When somebody twists our turning display by hand, a clutch on its post must slip. This disc is the driven half.

Datum is the downward shoulder on the post, where the disc seats. Below it the post is 25.8 mm round with two flats 21.4 mm apart. The acetal rocker that drives the disc has its flat face 3.5 mm below the shoulder, 44 mm across. It carries four ridges: 1 mm high, 1 mm wide at the crest, flanks at 40 degrees, from 15.5 to 20.5 mm radius, at 45 degrees to the post's flats. A spring pushes the rocker up with 36 N, and 39 N as it slips.

The disc transmits up to 1 N m. Assemblers fit it by feel, deep in an upturned base. 1,000 a year, greased.

Seat and rocker fix the thickness at 3.5 mm; the rest is about slipping well and fitting easily. I mould the disc in nylon, an unlike partner for the acetal ridges, so the two wear less than a like pair.

The bore follows the post's two flats with 0.1 mm of play, since every bit of play here is lost motion. At 1 N m the flats bear about 100 N at their ends, a few megapascals over the disc's thickness.

Four grooves copy the ridges with 0.08 mm extra depth, so the ridges drop in fully and the flat faces meet. They stop short of the 44 mm rim, which stays whole.

The assembler can't see which side is up, so both faces have the same grooves at the same angles. Back to back, they still leave 1.3 mm of nylon between them.

CAD program (CadQuery, mm):

```python
"""Clutch disc. Keyed on the post's flats, and seated on their shoulders; grooved on both faces, so that it has no wrong way up.

z = 0 is the face on the rocker, 3.5 mm below the post's shoulder. POST_SHOULDER, LINK_Z and ARM_TOP are heights in the whole display, and serve only to give the thickness.
"""

import math
import cadquery as cq

DRAFT = 0.7
POST_D = 26
POST_FLATS = 21.4
POST_SHOULDER = 52
LINK_Z = 49
ARM_TOP = LINK_Z - 0.5
CLUTCH_R, CLUTCH_T, DETENT_R, DETENT_H, DETENT_ANGLE = 22, POST_SHOULDER - ARM_TOP, 18, 1, 40


def peg(d, root, tip, draft=DRAFT):
    """A round between two heights, d across at its tip and drafted from its root."""
    height = tip - root
    root_radius = d / 2 + height * math.tan(math.radians(draft))
    return cq.Workplane("XY", origin=(0, 0, root)).circle(root_radius).extrude(height, taper=draft)


def two_flats(d, flats, play=0):
    return cq.Sketch().circle((d + play) / 2).rect(2 * d, flats + play, mode="i")


def detents(grow):
    """The rocker's four ridges, grown here to cut their grooves; under the spring's 36 N the ridges let go at 0.7 to 1 N m, by the grease."""
    height = DETENT_H + grow
    top = 1 / 2
    foot = top + height / math.tan(math.radians(DETENT_ANGLE))
    ridge = (
        cq.Workplane("YZ", origin=(DETENT_R, 0, 0))
        .polyline([(-foot, 0), (foot, 0), (top, height), (-top, height)])
        .close()
        .extrude(2.5 + 6 * grow, both=True)
    )
    ridges = cq.Workplane("XY")
    for k in range(4):
        ridges = ridges.add(ridge.rotate((0, 0, 0), (0, 0, 1), 45 + 90 * k))
    return ridges.combine()


grooves = detents(0.08)

disc = (
    peg(2 * CLUTCH_R - 0.1, 0, CLUTCH_T)
    .cut(cq.Workplane("XY").placeSketch(two_flats(POST_D, POST_FLATS, 0.1)).extrude(CLUTCH_T))
    .cut(grooves)
    # turns the cutters over, for the grooves in the upper face
    .cut(grooves.rotate((0, 0, 0), (1, 0, 0), 180).translate((0, 0, CLUTCH_T)))
)

result = disc
```
